The cast foot of a robot arm is open underneath. This part shuts it against dust and spray and lets the arm's wires in.

- Datum: the foot's axis.
- Foot: 149 mm across at its base, with a 100 mm opening.
- It stands on two 40 mm wide rails with a 53 mm gap between them. Four M8 bolts on a 132 mm circle, at 45° to the rails, clamp foot and rails together, with this part in between.
- Wires come up on the axis: two of 3 mm and one of 2 mm. Each ends in a plug with a 4.5 × 5 mm section, and the plugs pass one after another.
- A foam sleeve, 40 mm outside and 25 mm inside, presses on it lightly from below.
- The arm must stand level. 20 are needed a year.

Everything between foot and rails carries the bolts' clamping force, so the part should be thin, flat and hard. I choose a 1.5 mm disc of DC01 sheet, laser cut. A plastic cover would creep under the bolts and let them loosen.

The disc is 149 mm across, like the foot, so the whole seat rests on one thickness and the arm stands level. Four 9 mm holes pass the bolts. Over the 100 mm opening only the foam sleeve presses on it, and 1.5 mm is stiff enough for that.

The wires pass a single 22 mm hole in the middle. With a grommet against the sheet's edge, about 20 mm stay free, so each plug goes through easily. The hole is smaller than the sleeve's bore, so the sleeve seals on plain sheet all round. Foot and disc are two hard faces, and spray would creep in between them and from the bolt holes. So the foot is bedded on the disc in flange sealant, with an unbroken bead between the opening and the bolts.

The disc is powder coated against rust. The coating settles a little under the bolts, so they should be retightened once.

The part in build123d (millimetres):

```python
"""Foot cover."""

import math
from build123d import *

FOOT_D = 149
FOOT_CIRCLE = 132
SKIN = 1.5
HOOD_HOLE = 22
CLEAR = {3: 3.4, 4: 4.5, 5: 5.5, 6: 6.6, 8: 9}
CUT = Mode.SUBTRACT


def polar(r, angle):
    return r * math.cos(math.radians(angle)), r * math.sin(math.radians(angle))


def circle_of(d, count, first=None):
    """Evenly spaced places on a circle; the first lies half a step from x unless it is given."""
    return [polar(d / 2, (180 / count if first is None else first) + 360 * k / count) for k in range(count)]


def rod(d, z0, z1, spots=((0, 0),), on=Plane.XY, mode=Mode.ADD):
    with BuildSketch(on.offset(z0)) as outline:
        with Locations(*spots):
            Circle(d / 2)
    extrude(outline.sketch, amount=z1 - z0, dir=on.z_dir, mode=mode)


with BuildPart() as cover:  # shuts the foot from below
    rod(FOOT_D, 0, SKIN)
    rod(CLEAR[8], 0, SKIN, circle_of(FOOT_CIRCLE, 4), mode=CUT)
    rod(HOOD_HOLE, 0, SKIN, mode=CUT)

result = cover.part
```
